To set a robot's roll axis to zero, a fitter lines up a scribed line on a turning drum, 153 mm across, with a fixed line beside it. This part carries the fixed line. It lies on a flat milled on the fixed nose behind the drum, 73 mm from the axis and 42 mm wide. Measured back from the drum's end face, the flat runs from 1 to 71 mm, and two M4 threads stand at 34 mm, 10 mm either side of the middle. Everything beyond 45 mm must stay free for a gauge. The line should be readable to a fraction of a degree, and should survive oil mist and wiping. It needs a little sideways adjustment. The yearly need is 1,200.

A plate of 1.5 mm aluminium is enough, as it carries no load. The laser engraves the line and cuts the outline in one setting, so the two agree, and bare 5052 withstands the oil mist.

The plate is 32 x 38 mm with 2 mm corners. It reaches from 2 mm behind the drum to 40 mm, which leaves the gauge's place free.

The line is 0.2 mm wide, 9 mm long and 0.3 mm deep. At 74.5 mm from the axis, 0.2 mm is 0.15°. It ends 1.5 mm short of the front edge, so the eye bridges only 3.5 mm to the drum.

Both screws sit at the back, away from the line. Their 4.5 mm holes let the plate shift 0.25 mm each way, about 0.2°, before it is tightened.

CAD program (CadQuery, mm):

```python
"""Roll pointer. The origin is the middle of its underside, 21 mm behind the drum's end face; y points to the drum, z away from the roll axis."""

import cadquery as cq

CLEAR = {3: 3.4, 4: 4.5, 5: 5.5, 6: 6.6, 8: 9, 10: 11, 12: 13.5, 16: 17.5}
POINTER = (32, 38)
POINTER_HOLES = [(-10, -13), (10, -13)]
MARK = (22, 14, 1.5)
MARK_TICK, POINTER_TICK = (0.2, 9, 0.3), 13

mark = (
    cq.Workplane("XY")
    .box(*POINTER, MARK[2], centered=(True, True, False))
    .edges("|Z")
    .fillet(2)
)
mark = mark.cut(
    cq.Workplane("XY").pushPoints(POINTER_HOLES).circle(CLEAR[4] / 2).extrude(MARK[2])
)

tick = (
    cq.Workplane("XY")
    .box(*MARK_TICK, centered=(True, True, False))
    .translate((0, POINTER_TICK, MARK[2] - MARK_TICK[2]))
)

result = mark.cut(tick)
```
